Cover for the four screws in the middle of a rover's wheel. It keeps sand out of their sockets and must come off from outside, without loose fasteners, whenever the wheel does. Distances run outward along the axle, in mm.

- Recess in the wheel: 38 across, floor at 117, mouth at 120. The screw heads lie flush with the floor.
- Six slots through the floor, every 60°, each 5.8 wide, from radius 16.6 to 19.
- Behind the floor, a tube of 38 bore ends in a free edge at 104.
- A hub flange of radius 16 turns with the wheel inside that tube.
- Nothing may reach further in than 97.
- Only sand and handling load it.
- Six a year.

With no fasteners allowed, the cover holds itself by six legs that pass the slots and hook behind the tube's edge. It is printed solid in PETG, legs up, with support under the disc's floor, which the rim holds 1.8 mm off the bed over a width of 31 mm.

The disc is 37.6 mm across, 0.2 mm clear all round, and its rim ends flush with the recess. The legs are 5 mm wide and 1.2 mm thick and stay 1.6 mm clear of the hub's flange.

Each barb bites 0.5 mm beyond the bore. Over the 13.4 mm from floor to barb that strains the leg by 3 x 1.2 x 0.5 / (2 x 13.4²) = 0.5%, which PETG takes many times. The barb's holding face slopes at 55°, so a firm pull frees it, and a 4 mm notch in the edge takes a pick. The grip is light by intent; whether rough ground shakes it loose is to be tested.

CAD program (FreeCAD, mm):

```python
"""Centre disc. Hides the wheel screws; its barbs slope both ways, so that it prises out again."""

import FreeCAD as App
import Part
from FreeCAD import Vector

LEAD_IN = 0.4
GAP = 0.2  # on each side, between printed faces that fit or pass each other
WHEEL_BOSS_R, WHEEL_BOSS_OUT, DISC_SEAT_R = 24, 120, 19
WHEEL_SEAT_OUT = 117
SHROUD_IN = 104
DISC_FLOOR, DISC_RIM = 1.2, 1.6
PRY_ANGLE, PRY_W = 30, 4  # notch for a pick in the disc's edge
LEG_ANGLES, LEG_W, LEG_T, BARB, BARB_L = range(0, 360, 60), 5, 1.2, 0.5, 2.4
BARB_SLOPE = 0.7  # run of the holding face for its rise: 55 degrees
ORIGIN, AXIS = Vector(0, 0, 0), Vector(0, 0, 1)


def turned(points):
    """Revolves an outline of (radius, z) about z."""
    outline = Part.makePolygon([Vector(x, 0, z) for x, z in points + points[:1]])
    return Part.Face(outline).revolve(ORIGIN, AXIS, 360)


r, crest = DISC_SEAT_R - GAP, SHROUD_IN - BARB * BARB_SLOPE
floor = WHEEL_SEAT_OUT + DISC_FLOOR
disc = turned([(0, WHEEL_SEAT_OUT), (r - LEG_T, WHEEL_SEAT_OUT), (r - LEG_T, crest - BARB_L), (r - GAP, crest - BARB_L),
               (DISC_SEAT_R + BARB, crest - LEAD_IN), (DISC_SEAT_R + BARB, crest), (r, SHROUD_IN + GAP * BARB_SLOPE),
               (r, WHEEL_BOSS_OUT), (r - DISC_RIM, WHEEL_BOSS_OUT), (r - 2 * DISC_RIM, floor), (0, floor)])
disc = disc.rotated(ORIGIN, AXIS, PRY_ANGLE)  # the seam falls in the notch

# clear the ring below the floor between the legs
leg = Part.makeBox(WHEEL_BOSS_R, LEG_W, WHEEL_SEAT_OUT, Vector(0, -LEG_W / 2, 0))
between = Part.makeCylinder(DISC_SEAT_R + 2 * BARB, WHEEL_SEAT_OUT)
for a in LEG_ANGLES:
    between = between.cut(leg.rotated(ORIGIN, AXIS, a))
disc = disc.cut(between)

for length, height in ((DISC_RIM, WHEEL_BOSS_OUT - WHEEL_SEAT_OUT), (3 * DISC_RIM, DISC_FLOOR / 2)):
    notch = Part.makeBox(length, PRY_W, height, Vector(r - length / 2, -PRY_W / 2, WHEEL_SEAT_OUT))
    disc = disc.cut(notch.rotated(ORIGIN, AXIS, PRY_ANGLE))

result = disc.removeSplitter()
Part.show(result)
```
